One of these closes each end of a sorting grapple's shell, 850 wide overall, whose cross members are 800 long. From the hinge, with the shell open (x outward, y up), they are a tube of 140 at (158, 95); an 8 thick back with outer radii of 380 about (241, -195), then 694 about (-59, -287); and a blade carrier whose outer face leans 14° from upright, 75 to 225 up from the cutting edge at (560, -674). In that pose the edge can be forced level outward with 113 kN, shared by the pair, while rubble scrapes past; 600 a year.

The outline follows from the three members it joins. It rounds the tube at 84, then runs at radii of 386 and 700, so it stands 6 outside the back. That ledge takes the outer weld and the scraping. Along the carrier it ends flush with the outer face, so the blade can lie flat.

The inner edge is hollowed to a radius of 452 to make room for the load. The plate is about 215 deep at the crown and 68 where the carrier ends.

There the edge load bends it most: 113 kN × 0.225 m over two plates of 25 × 68 gives about 660 MPa, if ribs and back are left out. Structural steel would yield; 450 HB wear plate doesn't, and it resists the rubble too. It is plasma cut from 25 plate and preheated for welding.

The model, in FreeCAD:

```python
"""Shell side."""

import math
import FreeCAD as App
import Part
from FreeCAD import Vector

OPENING = 1800
HINGE_X, HINGE_Z = 340, 675
NOSE, NOSE_R = Vector(158, 95, 0), 84
CROWN_R, FLANK_R, RUN_OUT = 386, 700, 10
THROAT_R, THROAT_START, THROAT_END = 452, -96, -7
SIDE_T = 25
TUBE_D = 140
BACK_T = 8
BLADE_TILT = 14
BLADE_LAND = 6
CARRIER_FROM = 75
CARRIER_TO = 225
CARRIER_LAND = 8


def polar(radius, angle):
    a = math.radians(angle)
    return Vector(radius * math.cos(a), radius * math.sin(a), 0)


def heading(way):
    return math.degrees(math.atan2(way.y, way.x))


def meet(a, ra, b, rb):
    """Where two circles cross, left of the line from a to b."""
    d = (b - a).Length
    return a + polar(ra, heading(b - a) + math.degrees(math.acos((ra * ra + d * d - rb * rb) / (2 * ra * d))))


def on_blade(up, out):
    """A place on the shell, measured from the cutting edge."""
    return TIP + polar(up, 90 - BLADE_TILT) + polar(out, -BLADE_TILT)


TIP = Vector(OPENING / 2 - HINGE_X, -HINGE_Z - polar(BLADE_LAND, -BLADE_TILT).y, 0)
TUBE_R = TUBE_D / 2
BACK_INSET = NOSE_R - TUBE_R - BACK_T
FLANK = on_blade(CARRIER_TO, BACK_INSET - FLANK_R)
CROWN = meet(NOSE, CROWN_R - NOSE_R, FLANK, math.hypot(FLANK_R - CROWN_R, RUN_OUT))
CROWN_START = heading(NOSE - CROWN)
CROWN_END = heading(CROWN - FLANK) - math.degrees(math.atan(RUN_OUT / (FLANK_R - CROWN_R)))
THROAT = NOSE + polar(NOSE_R + THROAT_R, THROAT_START)


def arc(start, end, radius):
    """The shorter arc between two points: a positive radius turns clockwise."""
    chord = end - start
    rise = abs(radius) - math.sqrt(radius * radius - chord.Length ** 2 / 4)
    middle = (start + end) * 0.5 + polar(math.copysign(rise, radius), heading(chord) + 90)
    return Part.Arc(start, middle, end)


def drawn(*stations):
    """A closed outline. A station is a point, or (point, radius) for an arc that ends there: a positive radius turns clockwise."""
    edges = []
    at = stations[-1] if isinstance(stations[-1], Vector) else stations[-1][0]
    for station in stations:
        to, radius = (station, 0) if isinstance(station, Vector) else station
        curve = arc(at, to, radius) if radius else Part.LineSegment(at, to)
        edges.append(curve.toShape())
        at = to
    return Part.Face(Part.Wire(edges))


outline = drawn(
    (CROWN + polar(CROWN_R, CROWN_START), NOSE_R),
    (CROWN + polar(CROWN_R, CROWN_END), CROWN_R),
    FLANK + polar(FLANK_R, CROWN_END),
    (on_blade(CARRIER_TO, BACK_INSET), FLANK_R),
    on_blade(CARRIER_TO, 0),
    on_blade(CARRIER_FROM, 0),
    on_blade(CARRIER_FROM, -2 * CARRIER_LAND),
    THROAT + polar(THROAT_R, THROAT_END),
    (NOSE + polar(NOSE_R, THROAT_START), -THROAT_R),
)
side = outline.extrude(Vector(0, 0, SIDE_T))

result = side
Part.show(result)
```
